Between the two plywood skins of a small tipping trailer's frame, 65 mm apart, this block carries the tip axis and a folding tail leg. Positions are from the frame's rear edge, its centreline and the lower skin's inner face. Two posts, 20 mm square, come through the upper skin 93 mm each side and 61 ahead; each presses down with up to 210 N and is held by an M8 bolt from below. The leg's fork enters from below: 46.6 wide, 47 to 98 ahead, 11 high. A 20 mm wide plate swings inside it up to 35 high, from 56 ahead. The fork's flange lies under the lower skin, 39 each side and from 39 to 77 ahead. Four M4 screws, 31 each side at 47 and 69 ahead, hold it there, and the leg pushes it up with up to 270 N. A lead screw's end and bearing cover need 26 mm each side free, from 41 high upwards and 88 ahead. A cross wall stands at 101. Wet sand gets in. Five a year.

Five a year of a block full of pockets means printing. I use PETG, standing on its lower glue face, with four perimeters round the sockets.

The body is 138 mm wide and fills the 65 mm between the skins, so both can be glued to it. The posts stand outside it, in 30 mm square wings. Their sockets are 20.4 mm square with a 10 mm floor; 210 N on the 320 mm² round the bolt is only 0.7 MPa, and the depth of the socket keeps the post upright.

The fork's pocket has 0.2 mm of play and a roof at 45 degrees, which prints without support. A narrower slot above it clears the swinging plate. Brass M4 inserts beside the pocket take the fork's screws.

A recess 60 mm wide, open to the top, clears the screw's end. It runs back to 28 mm from the rear edge, past the fork's flange, where a slot of 53 by 10 mm drops sand and water through the bottom. The recess's floor is level, so wet sand lies on it until it is rinsed back to the slot. Two dowel holes below and four 20 mm pegs on top locate the block while the glue sets.

CAD program (build123d, mm):

```python
"""Rear core. Carries the pivot posts and, between them, the bracket (the fork) of the steady (the folding tail leg).

x points right, y ahead from the frame's rear edge, z up from the ground: the lower skin's inner face is at z = 181.
"""

from build123d import *

SIDES = (-1, 1)  # left, right
PLY = 3  # the skins' thickness, set to the measured sheet: the block's height follows it
PLAY = 0.2  # of the fork in its pocket and a dowel in its hole
PRINT_PLAY = 0.4  # of a post in its socket
RUN = 0.3  # between printed faces that slide
LEAD, EDGE = 0.5, 0.3  # lead-in chamfers, large and small
CLEAR = {3: 3.4, 3.5: 3.9, 4: 4.5, 6: 6.4, 8: 8.5, 10: 10.5}  # through holes by screw size
INSERT_SEAT, INSERT_LENGTH, INSERT_ROOM = {3: 4, 4: 5.6, 8: 9.6}, {3: 6, 4: 8.1, 8: 12.7}, 5  # heat-set inserts: their makers' holes, and the room under them
DOWEL_D, DOWEL_L = 6, 16  # ISO 2338
DECK_Z = 249
CHASSIS_H = 71
BOTTOM_Z, CORE_H = DECK_Z - CHASSIS_H, CHASSIS_H - 2 * PLY
CORE_Z, CORE_TOP = BOTTOM_Z + PLY, DECK_Z - PLY
BULKHEAD_Y = 101
SLOT_HALF = 30
CORE_HALF, SPINE_HALF, MID_CORE_Y = 69, 48, 428
PEG_D = 20
REAR_PEGS = [(x, y) for x in (-SPINE_HALF, SPINE_HALF) for y in (22, 74)]
NOSE_PEGS = [(x, 721) for x in (-30, 30)]
POST_X = 93
POST_W = 20
PIVOT_Y = 61
WING_HALF, SEAT_Z = 15, CORE_Z + 10  # each post stands in a wing of its core
STEADY_Y = 64
STEADY_W = 20
STEADY_EYE_R = 8
QUADRANT_HALF = STEADY_W / 2 + 1
QUADRANT_TOP = 217
PLUNGER_THREAD = 13
FORK_HALF, FORK_START = STEADY_W / 2 + RUN, STEADY_Y - STEADY_EYE_R - 1
CHEEK_OUT = FORK_HALF + PLUNGER_THREAD
CHEEK_START = 47
CHEEK_END = BULKHEAD_Y - PLY - RUN
CHEEK_TOP = 192
FLANGE_START = 39
STEADY_SCREWS = [(k * 31, y) for y in (47, 69) for k in SIDES]
ANCHOR_Y = 138
ANCHOR_FACE = 146
TROUGH_HALF, TROUGH_Z, RECESS_Z = 26.3, 222, 220
STOP_ROOM = 14
DRAIN_L = 10  # of the drain slot, along the frame
DRAIN_Y = {"Rear core": FLANGE_START - DRAIN_L - 1, "Anchor": ANCHOR_FACE, "Mid core": MID_CORE_Y + STOP_ROOM - DRAIN_L}
DOWELS = {  # each core block stands on two in the bottom skin
    "Rear core": [(k * SPINE_HALF, 48) for k in SIDES], "Anchor": [(k * 38, ANCHOR_Y) for k in SIDES], "Guide channel": [(0, 208), (0, 408)],
    "Mid core": [(k * SPINE_HALF, 474) for k in SIDES], "Nose core": NOSE_PEGS}
UP = (Align.CENTER, Align.CENTER, Align.MIN)
DOWN = (Align.CENTER, Align.CENTER, Align.MAX)


def block(x0, x1, y0, y1, z0, z1, mode=Mode.ADD):
    """A box between these limits, in the open part."""
    with Locations(((x0 + x1) / 2, (y0 + y1) / 2, (z0 + z1) / 2)):
        Box(abs(x1 - x0), abs(y1 - y0), abs(z1 - z0), mode=mode)


def facing(point, way):
    """A place whose z axis points this way."""
    return Plane(origin=point, z_dir=way).location


def bore(places, d, depth, lead=LEAD):
    """Holes with a lead-in, from each place down its z axis."""
    with Locations(*places):
        Cylinder(d / 2, depth, align=DOWN, mode=Mode.SUBTRACT)
        if lead:
            Cone(d / 2, d / 2 + lead, lead, align=DOWN, mode=Mode.SUBTRACT)


def insert_seats(places, size):
    """Seats for heat-set inserts, with room for the screw's tip below."""
    bore(places, INSERT_SEAT[size], INSERT_LENGTH[size] + INSERT_ROOM, EDGE)


def pegs(places):
    """Pegs that locate a core block in the deck."""
    with Locations(*[(x, y, CORE_TOP) for x, y in places]):
        Cylinder(PEG_D / 2, PLY - LEAD, align=UP)
    with Locations(*[(x, y, DECK_Z - LEAD) for x, y in places]):
        Cone(PEG_D / 2, PEG_D / 2 - LEAD, LEAD, align=UP)


def dowel_holes(places):
    """For the dowels that locate a core block on the bottom skin."""
    bore([facing((x, y, CORE_Z), (0, 0, -1)) for x, y in places], DOWEL_D + PLAY, DOWEL_L - PLY + 2 * LEAD)


def drain(y):
    block(-TROUGH_HALF, TROUGH_HALF, y, y + DRAIN_L, CORE_Z, TROUGH_Z, Mode.SUBTRACT)


def post_wings(y):
    """Two wings with a socket each carry the posts' load into the core and both skins."""
    block(-POST_X, POST_X, y, y + WING_HALF, CORE_Z, CORE_TOP)
    with Locations(*[(k * POST_X, y, CORE_Z) for k in SIDES]):
        Box(2 * WING_HALF, 2 * WING_HALF, CORE_H, align=UP)
    with Locations(*[(k * POST_X, y, SEAT_Z) for k in SIDES]):
        Box(POST_W + PRINT_PLAY, POST_W + PRINT_PLAY, CORE_H, align=UP, mode=Mode.SUBTRACT)
    bore([facing((k * POST_X, y, CORE_Z), (0, 0, -1)) for k in SIDES], CLEAR[8], SEAT_Z - CORE_Z)


half = CHEEK_OUT + PLAY
with BuildPart() as p:
    block(-CORE_HALF, CORE_HALF, 0, BULKHEAD_Y - RUN, CORE_Z, CORE_TOP)
    chamfer(p.edges().filter_by(Axis.Z), LEAD)
    post_wings(PIVOT_Y)
    block(-SLOT_HALF, SLOT_HALF, DRAIN_Y["Rear core"], BULKHEAD_Y, RECESS_Z, CORE_TOP, Mode.SUBTRACT)
    drain(DRAIN_Y["Rear core"])
    with BuildSketch(Plane.XZ.offset(PLAY - CHEEK_START)):  # the bracket's pocket, with a roof that prints unsupported
        Polygon((half, CORE_Z), (half, CHEEK_TOP), (0, CHEEK_TOP + half), (-half, CHEEK_TOP), (-half, CORE_Z), align=None)
    extrude(amount=CHEEK_START - PLAY - BULKHEAD_Y, mode=Mode.SUBTRACT)
    block(-QUADRANT_HALF, QUADRANT_HALF, FORK_START, CHEEK_END, CORE_Z, QUADRANT_TOP, Mode.SUBTRACT)
    insert_seats([facing((*place, CORE_Z), (0, 0, -1)) for place in STEADY_SCREWS], 4)
    pegs(REAR_PEGS)
    dowel_holes(DOWELS["Rear core"])

result = p.part
```
